Volute for a submerged slurry pump; 40 a year. Datum: shaft axis, z = 0 on the flat wear plate that closes the casing from below, its O-ring along the middle of the wall's foot.

The open impeller is 190 across, its back at z = 54, with 22 mm stones passing. From above, a seal plate's 99.9 mm pilot enters to z = 57, with an O-ring standing 101 across at z = 62 to 66; its flange, 180 across, seats at z = 71 with six M10 screws on a 156 circle, the first at 30°. M10 screws go down into the seat at radius/angle 163/16°, 157/119°, 146/238° and 205/296°. The outlet is a steel nipple of 80 bore, 99.8 across from z = 68 to 82 and 113 above that, its axis parallel to the shaft, 172 away at 270°.

Pressure is 0.35 MPa, with sharp sand at speed.

Sand decides the material: 42CrMo4 can be cast, machined soft and then hardened. A spiral room with a turned-up outlet suits sand casting, and leaving the underside open lets the core rest on a broad print. Walls are 10 thick with 1.5° draft. Pressure hardly matters: even if the flat roof, 11 thick, merely rested on its edge at a radius of 150, it would bend at 1.24 × 0.35 × 150² / 11² = 81 MPa, and the hardened steel yields above 600.

The tongue stands 119 from the axis at the foot, about 23 clear of the impeller at vane height, so 22 mm stones pass. The room widens by 16 each half turn. Four ears, 14 thick, take the seat's screws.

The top pad gives the seal plate's screws 14 mm of thread. Their holes break through into the room, outside the O-ring, and slurry at 0.35 MPa would leak up dry threads. Blind holes don't fit: less a floor of 3, the drill's point of 2.5 and the tap's run-out of 4.5, the 14 would keep only 4 mm of thread. So the screws are set in a medium threadlocker that also seals. It goes on degreased threads, cures before the pump runs, and is renewed whenever a screw has been out. The eye is bored to 100. A square edge would cut the 101 mm O-ring, so the mouth opens at 20° over 3 mm to 102.2, with rounded edges.

The nipple enters a 100 mm hole from above and is welded from below, through the wider outlet room, before hardening. The foot is ground afterwards, and the eye and pad are left with stock and turned hard, square to it, as hardening distorts the faces that seal and can use up the pilot's 0.1 mm of play.

The part in FreeCAD (millimetres):

```python
"""Pump casing."""

import math
import FreeCAD as App
import Part
from FreeCAD import Vector

UP = Vector(0, 0, 1)
CLEAR = {3: 3.4, 5: 5.5, 6: 6.6, 8: 9, 10: 11, 12: 13.5}  # ISO 273


def polar(radius, angle, centre=(0, 0)):
    return centre[0] + radius * math.cos(math.radians(angle)), centre[1] + radius * math.sin(math.radians(angle))


def bolt_circle(count, diameter, first=0):
    return [polar(diameter / 2, first + 360 * k / count) for k in range(count)]


def heading(a, b):
    return math.degrees(math.atan2(b[1] - a[1], b[0] - a[0]))


CASING_TOP, CASING_WALL, CASING_EDGE_R, CASING_ROOT_R, PAD_R, PAD_Z, DRAFT = 68, 10, 18, 2.5, 92, 71, 1.5
OUTLET_AT = (0, -172)
RISER_R = 70
RISER_TOP = 82
TONGUE, TONGUE_R, VOLUTE_STEP, VOLUTE_HEIGHT, RISER_BORE_R, RISER_LEDGE, CASING_EYE = 250, 119, 16, 57, 58, 68, 100
EYE_LEAD_ANGLE, EYE_LEAD_DEPTH, EYE_LEAD_R = 20, 3, 1  # ISO 3601-2 lead-in for the seal plate's O-ring, both edges rounded
EYE_MOUTH_R = CASING_EYE / 2 + EYE_LEAD_DEPTH * math.tan(math.radians(EYE_LEAD_ANGLE))
CASING_EARS, EAR_R, EAR_T = [polar(*p) for p in ((163, 16), (157, 119), (146, 238), (205, 296))], 13, 14
SEAL_PLATE_BOLTS = bolt_circle(6, 156, 30)
NIPPLE_SEAT = 100


def line(a, b):
    return Part.LineSegment(Vector(*a), Vector(*b)).toShape()


def arc(centre, radius, start, via, end):
    """An arc about centre through three angles."""
    return Part.Arc(*(Vector(*polar(radius, a, centre)) for a in (start, via, end))).toShape()


def outline(corners):
    """A face in the xz plane through corners (x, z) or (x, z, radius)."""
    edges, ends = [], []
    for before, corner, after in zip(corners[-1:] + corners, corners, corners[1:] + corners[:1]):
        turn = (heading(corner, after) - heading(before, corner) + 180) % 360 - 180
        half = math.radians(abs(turn) / 2)
        radius = corner[2] if len(corner) > 2 else 0
        back = radius * math.tan(half)
        a, b = polar(back, heading(corner, before), corner), polar(back, heading(corner, after), corner)
        middle = None
        if radius:
            inward = heading(corner, ((a[0] + b[0]) / 2, (a[1] + b[1]) / 2))
            middle = polar(radius / math.cos(half) - radius, inward, corner)
        ends.append((a, middle, b))
    for (a, middle, b), following in zip(ends, ends[1:] + ends[:1]):
        start, end = Vector(b[0], 0, b[1]), Vector(following[0][0], 0, following[0][1])
        if middle:
            edges.append(Part.Arc(Vector(a[0], 0, a[1]), Vector(middle[0], 0, middle[1]), start).toShape())
        edges.append(Part.LineSegment(start, end).toShape())
    return Part.Face(Part.Wire(edges))


def scroll(wall, riser, blend):
    """The plan of the casing or of its room: two arcs from the tongue, and a straight into the outlet."""
    first, second = (polar(VOLUTE_STEP / 2, TONGUE + a) for a in (180, 0))
    r1, r2 = (TONGUE_R + wall + k * VOLUTE_STEP for k in (0.5, 1.5))
    apart = math.dist(first, OUTLET_AT)
    # centre of the blend that rounds the tongue, tangent to both arcs
    a, b = r1 + blend, riser + blend
    tip = polar(a, heading(first, OUTLET_AT) - math.degrees(math.acos((a ** 2 + apart ** 2 - b ** 2) / (2 * a * apart))), first)
    leave = heading(second, OUTLET_AT) + math.degrees(math.acos((r2 - riser) / math.dist(second, OUTLET_AT)))
    to_first, to_outlet = heading(tip, first), heading(tip, OUTLET_AT)
    return Part.Wire([
        arc(OUTLET_AT, riser, heading(OUTLET_AT, tip), TONGUE, leave),
        line(polar(riser, leave, OUTLET_AT), polar(r2, leave, second)),
        arc(second, r2, leave, TONGUE - 225, TONGUE - 180),
        arc(first, r1, TONGUE - 180, TONGUE - 90, heading(first, tip)),
        arc(tip, blend, to_first, (to_first + to_outlet) / 2, to_outlet),
    ])


def casing_plan(inset=0):
    return scroll(CASING_WALL - inset, RISER_R - inset, 20 + inset)


def casing_room_plan(inset=0):
    return scroll(-inset, RISER_BORE_R - inset, 7 + inset)


def ear_plan(centre, inset=0):
    """A slot from the ear's hole towards the middle of the casing."""
    way, r = heading(centre, (0, 0)), EAR_R - inset
    inner = polar(2 * EAR_R, way, centre)
    return Part.Wire([
        arc(centre, r, way + 90, way + 180, way + 270),
        line(polar(r, way - 90, centre), polar(r, way - 90, inner)),
        arc(inner, r, way - 90, way, way + 90),
        line(polar(r, way + 90, inner), polar(r, way + 90, centre)),
    ])


def drafted(plan, height):
    """A plan raised to height, its walls leaning in by the draft."""
    top = plan(height * math.tan(math.radians(DRAFT))).translated(Vector(0, 0, height))
    return Part.makeLoft([plan(0), top], True, True)


def round_top(shape, z, radius):
    return shape.makeFillet(radius, [e for e in shape.Edges if e.CenterOfMass.z > z - 0.01])


def cone(centre, radius, z0, z1, edge=0):
    """A drafted boss, radius at its foot."""
    top = radius - (z1 - z0) * math.tan(math.radians(DRAFT))
    boss = Part.makeCone(radius, top, z1 - z0, Vector(centre[0], centre[1], z0))
    return round_top(boss, z1, edge) if edge else boss


def add_bosses(part, bosses):
    """Fuse bosses to the part and fillet the edges where they meet it."""
    old = Part.Compound(part.Edges + [e for boss in bosses for e in boss.Edges])
    part = part.fuse(bosses).removeSplitter()
    roots = []
    for e in part.Edges:
        middle = Part.Vertex(e.valueAt((e.FirstParameter + e.LastParameter) / 2))
        if e.CenterOfMass.z > 1 and middle.distToShape(old)[0] > 1e-3:
            roots.append(e)
    return part.makeFillet(CASING_ROOT_R, roots)


def casing_skin():
    part = round_top(drafted(casing_plan, CASING_TOP), CASING_TOP, CASING_EDGE_R)
    ears = [drafted(lambda inset, p=p: ear_plan(p, inset), EAR_T) for p in CASING_EARS]
    for bosses in ([cone(OUTLET_AT, RISER_R - 0.5, 0, RISER_TOP)], ears, [cone((0, 0), PAD_R, CASING_TOP - 1, PAD_Z)]):
        part = add_bosses(part, bosses)
    return part


def casing_room():
    room = round_top(drafted(casing_room_plan, VOLUTE_HEIGHT), VOLUTE_HEIGHT, 8)
    return room.fuse(cone(OUTLET_AT, RISER_BORE_R + 0.5, 0, RISER_LEDGE, 2)).removeSplitter()


CASING_BASE_HOLES = [Part.makeCylinder(CLEAR[10] / 2, EAR_T + 2, Vector(*p, -1)) for p in CASING_EARS]
CASING_TOP_HOLES = [Part.makeCylinder(10 / 2, PAD_Z - VOLUTE_HEIGHT + 2, Vector(*p, VOLUTE_HEIGHT - 1)) for p in SEAL_PLATE_BOLTS]  # M10, open into the room: a sealing threadlocker keeps the slurry in


def eye_section():
    """Half the casing's eye with its lead-in, in the xz plane."""
    bore, beyond = CASING_EYE / 2, EYE_MOUTH_R + 2 * EYE_LEAD_R
    return outline([(0, 0), (bore, 0), (bore, PAD_Z - EYE_LEAD_DEPTH, EYE_LEAD_R), (EYE_MOUTH_R, PAD_Z, EYE_LEAD_R), (beyond, PAD_Z), (beyond, RISER_TOP), (0, RISER_TOP)])


part = casing_skin()
part = part.cut(casing_room())
part = part.cut(eye_section().revolve(Vector(0, 0, 0), UP, 360))
part = part.cut(Part.makeCylinder(NIPPLE_SEAT / 2, RISER_TOP, Vector(*OUTLET_AT)))
part = part.cut(CASING_BASE_HOLES + CASING_TOP_HOLES)

result = part.removeSplitter()
Part.show(result)
```
